A quadcopter's hollow folding arm needs a cover for its underside that also serves as a foot and holds the arm open or shut. From the hinge axis (x along the arm, z up from its underside, in mm), the arm offers a rebate 1.2 deep from x 22.7 outward, bosses for 1.4 × 4 tapping screws (heads 2.7 across and 1.15 high) at (25.6, 0, 2.6) and (77.8, ±6.6, 1.2), and a motor seat 20.2 across at x 74 with cooling air coming down. Its wire channel is open toward the cover: near the hinge it reaches 3.1 to one side of the arm's line and 4.15, from x 14 on 3.8, to the other, where the motor's wires run (left and right arms are mirrored), under a roof as low as z 3.6; from x 36 outward it is 7.6 wide. The fixed hinge plate lies at z −0.1 and has slots, 2.1 wide at the mouth and centred on the arm's line at both ends of travel, starting 3.3 from the axis; the floor is at z −11.5. The arm must resist the motor's 6 mN m yet fold by hand, and the order is 200,000 a year.

Cover, foot and catch can be one ABS moulding, because ABS bends far enough for a small spring.

The cover is a 1.2 mm plate. Toward the hinge it becomes a tongue 2.2 mm thick, fixed at x 23 and free to x 3.4. A ridge under it, 4.8 mm from the axis, enters the slots. The ridge is 0.6 mm too deep for them, so the tongue stays bent and presses with about 0.6 × 4 = 2.4 N, which takes up the slack in turning. To fold the arm, the tongue must bend 1.1 mm in all, a strain of about 1.5 × 2.2 × 1.1 / 18.2² = 1.1%. With its 40° slopes it lets go at about 33 mN m if friction is 0.3, five times the motor's twist. The tongue narrows from 5.6 to 4.2 mm, and its root is rounded.

The foot tapers from 8 to 5.5 mm and is cored out, so it does not sink in the mould. Four 2.2 mm holes let the air out.

CAD program (CadQuery, mm):

```python
"""Rear arm cover."""

import math
import cadquery as cq

THIN = 1.0
RIB_DRAFT = 0.6
SMALL_CLEAR = 1.7
SMALL_BORE = 3.1
ARM_L = 74
ARM_W = 10.5
COVER_T = 1.2
REAR_Z = 11.5
ARM_WALL = 1.5
LEG_PAD_D = 18
LEG_PAD_T = 1.2
CUP_D = 20.2
TONGUE_ROOT, TONGUE_TIP, TONGUE_W, TONGUE_T, TONGUE_SEAT = 23, 3.4, 5.6, 2.2, 2.6  # the detent's spring, 4 N at 1 mm
TONGUE_TIP_W, TONGUE_RELIEF, TONGUE_R = 4.2, 0.8, 1  # pushed aside by its ridge, the narrow tip stays clear of wall and wires; its root is rounded
DETENT_AT = 4.8
DETENT_L = 2.4
DETENT_TIP = 0.9
DETENT_H = 1.2
DETENT_FLANK = 50
COVER_SCREWS = [(TONGUE_ROOT + 2.6, 0), *[(ARM_L + 7.6 * math.cos(math.radians(a)), 7.6 * math.sin(math.radians(a))) for a in (60, -60)]]
AIR_HOLES, AIR_HOLE_D, AIR_HOLE_AT = (-90, -30, 30, 90), 2.2, 7.6  # the propeller's wash passes through the motor, its seat and the cover
FOOT_D = 8
FOOT_TIP = 5.5
HALF = ARM_W / 2


def tan(angle):
    return math.tan(math.radians(angle))


def polar(radius, angle, about=(0, 0)):
    return about[0] + radius * math.cos(math.radians(angle)), about[1] + radius * math.sin(math.radians(angle))


def both(half):
    """The whole outline from its right half."""
    return [*half, *[(x, -y) for x, y in half[::-1]]]


COVER_SEATS = [TONGUE_SEAT - THIN, 0, 0]  # z under each cover screw's head
height = REAR_Z
top_d = FOOT_D
tip_d = FOOT_TIP

slope, seat_end = (top_d - tip_d) / 2 / height, COVER_SCREWS[0][0] + 2.8
tip, root = (TONGUE_TIP, TONGUE_TIP_W / 2), (TONGUE_ROOT + TONGUE_RELIEF, TONGUE_W / 2)

tongue = (
    cq.Workplane("XZ")
    .polyline([(TONGUE_TIP, 0), (seat_end, 0), (seat_end, TONGUE_SEAT), (TONGUE_ROOT + 0.4, TONGUE_SEAT), (TONGUE_ROOT, TONGUE_T), (TONGUE_TIP, TONGUE_T)])
    .close()
    .extrude(HALF, both=True)
    .intersect(cq.Workplane("XY").polyline(both([tip, root, (seat_end, TONGUE_W / 2)])).close().extrude(TONGUE_SEAT))
)

cover = (
    cq.Workplane("XY")
    .polyline(both([tip, root, (TONGUE_ROOT, HALF), (ARM_L, HALF)]))
    .close()
    .extrude(COVER_T)
    .edges("|Z")
    .edges(">>X[-2]")
    .fillet(TONGUE_R)
    .union(cq.Workplane("XY", origin=(ARM_L, 0, 0)).circle(CUP_D / 2).extrude(COVER_T))
    .union(tongue)
)

# The ridge is drawn 0.6 deeper than its slot lets it go: the tongue stays bent by that much.
ridge_w = DETENT_TIP + 2 * DETENT_H * tan(DETENT_FLANK)
ridge = cq.Workplane(cq.Plane((DETENT_AT, 0, 0), (1, 0, 0), (0, 1, 0))).wedge(
    DETENT_L, DETENT_H, ridge_w,
    0.1, (ridge_w - DETENT_TIP) / 2, DETENT_L - 0.1, (ridge_w + DETENT_TIP) / 2,
    centered=(True, False, True),
)
cover = cover.union(ridge)

# The ribs have their nominal size at the tip and are thicker toward the root.
rib_h = 0.8
rib_grow = 2 * rib_h * tan(RIB_DRAFT)
ribs = (
    cq.Workplane("XY", origin=(0, 0, COVER_T))
    .pushPoints([(ARM_L - 26, side * (HALF - ARM_WALL - 0.6)) for side in (1, -1)])
    .rect(22 + rib_grow, THIN + rib_grow)
    .extrude(rib_h, taper=RIB_DRAFT)
)
cover = cover.union(ribs)

centre, down = cq.Vector(ARM_L, 0, 0), cq.Vector(0, 0, -1)
foot = cq.Solid.makeCone(top_d / 2, tip_d / 2, height, centre, down)
pad = cq.Solid.makeCone(LEG_PAD_D / 2, LEG_PAD_D / 2 - LEG_PAD_T * tan(55), LEG_PAD_T, centre, down)
cover = cover.union(foot).union(pad).faces("<Z").edges().fillet(0.8)

bore_r, bore_h = tip_d / 2 - THIN + 0.1, COVER_T + height - 1.4
cover = cover.cut(cq.Solid.makeCone(bore_r, bore_r + bore_h * slope, bore_h, cq.Vector(ARM_L, 0, 1.4 - height), cq.Vector(0, 0, 1)))

for (x, y), z in zip(COVER_SCREWS, COVER_SEATS):
    seat = cq.Workplane("XY", origin=(x, y, z))
    cover = cover.cut(seat.circle(SMALL_BORE / 2).extrude(-LEG_PAD_T - z))
    cover = cover.cut(seat.circle(SMALL_CLEAR / 2).extrude(TONGUE_SEAT - z))

air_holes = (
    cq.Workplane("XY", origin=(0, 0, -LEG_PAD_T))
    .pushPoints([polar(AIR_HOLE_AT, angle, (ARM_L, 0)) for angle in AIR_HOLES])
    .circle(AIR_HOLE_D / 2)
    .extrude(LEG_PAD_T + COVER_T)
)
cover = cover.cut(air_holes)

result = cover
```
